A humanoid robot's torso tilts on a cross joint above the pelvis. One piece carries that joint on the waist's turning drive and takes the push of two rods that tilt the torso.

Datum: centre of the drive's output face; y back, z up.
- Drive: 20 mm spigot, six M4 and two 4 mm dowels on a 38 circle. It turns ±60°.
- Pelvis deck: top at z 2, with a 54 mm hole round the drive.
- Ring: 84 outside, 51 inside and 3 thick, screwed up under the yoke at z 5 to 8 to narrow the gap to the deck. It takes six M3, on a 74 circle of eight places without the rear two.
- Cross: centre at z 45. It needs 42.1 between supports, on 12 mm pins along y. Each pin has a 30 mm cap with six M2.5 on a 23 circle.
- Rod ends: M8, seated on faces at x ±48, y 73, z 45.
- Each rod pushes or pulls up to 3.3 kN, both together or opposed, 60 mm from the middle.
- A 9 mm cable passes up the centre.
- 100 a year, indoors.

The rods set the strength. Both pushing together put 6.7 kN on the rear arm, so I mill the yoke in one piece from 7075-T6.

A 50 mm boss passes the deck's hole, and a 10 mm plate spreads above it. Two 7 mm lugs hold the cross's pins. Behind them a neck, 48 mm wide and 15 thick, leads to an upright loop, 96 wide and 16 deep, whose sides take the rod ends. Two holes through the loop let a key reach the rear pin's upper screws.

Twist sets the neck's thickness. With the rods opposed it takes 400 N m. At the plate's 10 mm it would see 400,000 / (0.29 × 48 × 10²) = 287 MPa in shear, which is at the alloy's limit of about 290 and leaves no margin. So the neck is thickened upward to 15 mm, all the way from the rear lug to the loop: 400,000 / (0.27 × 48 × 15²) = 137 MPa. Its top stays 7 mm below the rear pin's cap. In pitch its root, beside the rear lug, sees 6,670 N × 45 mm / (67 × 15² / 6) = 119 MPa.

In front of that lug the plate stays at 10 mm, to leave the drive's screws free, and this is the weakest place. It is 76 mm wide there. Even without the boss below, it sees 6,670 N × 52 mm / (76 × 10² / 6) = 274 MPa in pitch, about half of yield, and 400,000 / (0.3 × 76 × 10²) = 175 MPa in shear with the rods opposed. Full opposed force must be barred until the piece is tested.

The drive's M4 heads are sunk to leave 8 mm of grip, and the cable uses the 20 mm spigot bore.

The model, in CadQuery:

```python
"""Waist yoke. Turns on the yaw drive: two lugs for the cross, and behind them the loop that the rods push against.
Here z counts from the floor; the drive's output face is at z 754."""

import math
import cadquery as cq

WAIST_Z = 799
# the yaw drive, R86
PLATE = 8
SCREW = 4
BOLTS = 6
BEARING = 50
FLANGE_CIRCLE = 38
DOWELS = 2
GRIP = 8
SPIGOT = 20
CLEARANCE = {3: 3.4, 4: 4.5}
CAP_HEAD = 7  # ISO 4762: head of an M4
FLANGE = 1  # of a plain bush
SEAT = 0.01
SLIP = 0.03
ROD_END_REACH = 12
WAIST_YAW_Z = 745
WAIST_CRANK = 60
HORN = 73
YOKE_R = 43
YOKE_TOP = 772
YOKE_NECK = 777  # top of the neck, which opposed rods twist by 400 N m; level with the plate it would have no margin
YOKE_SCREWS = (74, 8)
# the waist's cross
CROSS_HALF = 20
CROSS_BUSH = 12
CROSS_LUG = 7
CROSS_R = 16
CAP_SCREWS = (23, 6)
CROSS_GAP = FLANGE + 0.05
X, Y, Z = (1, 0, 0), (0, 1, 0), (0, 0, 1)


def circle_of(d, count, first=None):
    first = 180 / count if first is None else first
    angles = [math.radians(first + 360 * k / count) for k in range(count)]
    return [(d / 2 * math.cos(a), d / 2 * math.sin(a)) for a in angles]


def both_sides(*corners):
    """The corners of an outline's right half, and their mirror images."""
    return [*corners, *((-c[0], *c[1:]) for c in reversed(corners) if c[0])]


def outline(corners):
    """A polygon; a corner's third number rounds it."""
    sketch = cq.Sketch().polygon([c[:2] for c in [*corners, corners[0]]])
    for x, y, r in (c for c in corners if len(c) > 2):
        sketch = sketch.reset().vertices(cq.selectors.NearestToPointSelector((x, y, 0))).fillet(r)
    return sketch.reset()


def upright(corners, y, thick):
    """A plate with its outline in x and z, from y backwards."""
    return cq.Workplane("XZ", origin=(0, y, 0)).placeSketch(outline(corners)).extrude(-thick)


seat = WAIST_YAW_Z + PLATE + 1
side = WAIST_CRANK - ROD_END_REACH
lug, low, top = CROSS_HALF + CROSS_GAP, seat + GRIP, YOKE_TOP

yoke = cq.Workplane("XY", origin=(0, 0, seat)).circle(BEARING / 2).extrude(GRIP)
base = both_sides((YOKE_R, -YOKE_R, 42), (YOKE_R, 14, 42), (24, 42, 20), (24, HORN + 8))
yoke = yoke.union(cq.Workplane("XY", origin=(0, 0, low)).placeSketch(outline(base)).extrude(top - low))

# thickens the neck, from the rear lug into the loop
neck = (
    cq.Workplane("XY", origin=(0, 0, top))
    .placeSketch(outline(base))
    .extrude(YOKE_NECK - top)
    .intersect(
        cq.Workplane("XY", origin=(0, lug, top))
        .box(2 * YOKE_R, HORN - lug, YOKE_NECK - top, centered=(True, False, False))
    )
)
yoke = yoke.union(neck)

for y in (-lug - CROSS_LUG, lug):
    yoke = yoke.union(
        upright(both_sides((CROSS_R, low), (CROSS_R, WAIST_Z + CROSS_R, CROSS_R - 0.5)), y, CROSS_LUG)
    )

loop = upright(both_sides((side, low, 23), (side, 817, 10)), HORN - 8, 16).cut(
    upright(both_sides((side - 13, 779, 8.5), (side - 13, 803, 8.5)), HORN - 8, 16)
)
yoke = yoke.union(loop)

# Pilot bore, dowel holes and bolt circle, where the yoke bears on the drive's output
thick = top - seat
yoke = (
    yoke.copyWorkplane(cq.Workplane(cq.Plane((0, 0, top), Y, Z)))
    .pushPoints([(0, 0)])
    .hole(SPIGOT, thick)
    .pushPoints(circle_of(FLANGE_CIRCLE, DOWELS, 0))
    .hole(SCREW + SLIP, thick)
    .pushPoints(circle_of(FLANGE_CIRCLE, BOLTS))
    .cboreHole(CLEARANCE[SCREW], CAP_HEAD + 0.5, thick - GRIP, thick)
)
# Chamfers the mouth of the pilot bore
yoke = yoke.cut(
    cq.Workplane(obj=cq.Solid.makeCone(SPIGOT / 2 + 0.4, SPIGOT / 2 - 0.1, 0.5, cq.Vector(0, 0, seat)))
)

# Trunnion seats, in line through both lugs
front = lug + CROSS_LUG
yoke = (
    yoke.copyWorkplane(cq.Workplane(cq.Plane((0, -front, WAIST_Z), Z, (0, -1, 0))))
    .pushPoints([(0, 0)])
    .hole(CROSS_BUSH + SEAT, 2 * front)
    .pushPoints(circle_of(*CAP_SCREWS))
    .hole(2.5, 2 * front)
)

# the key's way to the rear trunnion's upper screws
yoke = (
    yoke.copyWorkplane(cq.Workplane(cq.Plane((0, HORN + 8, WAIST_Z), Z, Y)))
    .pushPoints([p for p in circle_of(*CAP_SCREWS) if p[0] > 1])
    .hole(5.2, 16)
)

for way in (-1, 1):
    yoke = (
        yoke.copyWorkplane(cq.Workplane(cq.Plane((way * side, HORN, WAIST_Z), Y, (way, 0, 0))))
        .pushPoints([(0, 0)])
        .hole(8, 21)
    )

# None stands in the arm that carries the loop.
yoke = (
    yoke.copyWorkplane(cq.Workplane("XY", origin=(0, 0, top)))
    .pushPoints([(x, y) for x, y in circle_of(*YOKE_SCREWS) if y < 20])
    .hole(CLEARANCE[3], top - low)
)

result = yoke
```
